- Holds an adjusting needle in the cover of an air cylinder, seals it and stops it from being screwed right out.
- Datum: the flat seat on the cover, z outward. The seat is 8.5 mm across.
- Hole in the cover: 5.2 mm for 1.1 mm, then M5 × 0.5 down to 4 mm. Its mouth is countersunk at 60° to 5.5 mm, which leads the O-ring in. An O-ring of 0.6 mm cord, 4.3 mm inside, seals here.
- Needle: a sealed land, 2.92 mm in diameter, whose top must stop at z = 1.8 mm when fully open. Above it the stem is M2.5 × 0.45.
- A lock nut 1.8 mm high jams on top. The needle's knob comes down to z = 7.1 mm.
- Pressure 1.0 MPa, about 7 N on the needle.
- 1,600 a year.

One small screwed piece does all three jobs. It is turned from 6 mm hexagon brass bar, which gives the spanner flats for nothing and threads cleanly, then nickel plated. Across its corners the hexagon is 6.9 mm, inside the 8.5 mm seat.

A 3 mm bore runs up from the nose and ends at z = 1.8 mm, where the M2.5 thread begins. That step is the stop: the needle's land cannot pass it. It also means the needle goes in from below.

The head is 4.8 mm high. This gives 3 mm of needle thread and, with the lock nut on, leaves 0.5 mm under the knob at its lowest.

Below the head, a relief 4.3 mm in diameter and 1.1 mm long holds the O-ring. The 5.2 mm hole squeezes its 0.6 mm cord into 0.45 mm. The nose reaches 3.2 mm deep, short of the end of the cover's thread.

CAD program (CadQuery, mm):

```python
"""Needle guide."""

from math import cos, radians, tan
import cadquery as cq

EDGE, THREAD_LEAD_IN = 0.3, 0.2  # chamfer on the nose; countersink at the mouth of the 3 mm bore, on the radius
GUIDE_AF = 6
GUIDE_H = 4.8
STEM_D = 2.5
GUIDE_THREAD = 5
GUIDE_DEPTH = 3.2
GUIDE_RELIEF_D = 4.3
GUIDE_RELIEF_W = 1.1
GUIDE_BORE, GUIDE_BORE_TOP = 3, 1.8


def revolved(points):
    """A closed outline of (radius, z), revolved about Z."""
    return cq.Workplane("XZ").polyline(points).close().revolve(360, (0, 0, 0), (0, 1, 0))


def crown(across_flats, z0, z1):
    """The 30 degree chamfers on a hexagon's corners."""
    flat, reach = across_flats / 2, across_flats * 0.1
    drop = reach * tan(radians(30))
    return revolved([(0, z0), (flat, z0), (flat + reach, z0 + drop), (flat + reach, z1 - drop), (flat, z1), (0, z1)])


GUIDE_NOSE = [(GUIDE_THREAD / 2 - EDGE, -GUIDE_DEPTH), (GUIDE_THREAD / 2, EDGE - GUIDE_DEPTH), (GUIDE_THREAD / 2, -GUIDE_RELIEF_W),
              (GUIDE_RELIEF_D / 2, -GUIDE_RELIEF_W), (GUIDE_RELIEF_D / 2, 0)]

guide = (
    cq.Workplane("XY")
    .polygon(6, GUIDE_AF / cos(radians(30)))
    .extrude(GUIDE_H)
    .intersect(crown(GUIDE_AF, 0, GUIDE_H))
    .union(revolved([(0, -GUIDE_DEPTH), *GUIDE_NOSE, (0, 0)]))
    .faces("<Z")
    .workplane(origin=(0, 0, -GUIDE_DEPTH))
    .cboreHole(STEM_D, GUIDE_BORE, GUIDE_DEPTH + GUIDE_BORE_TOP)
    .faces("<Z")
    .edges(cq.selectors.RadiusNthSelector(0))
    .chamfer(THREAD_LEAD_IN)
)

result = guide
```
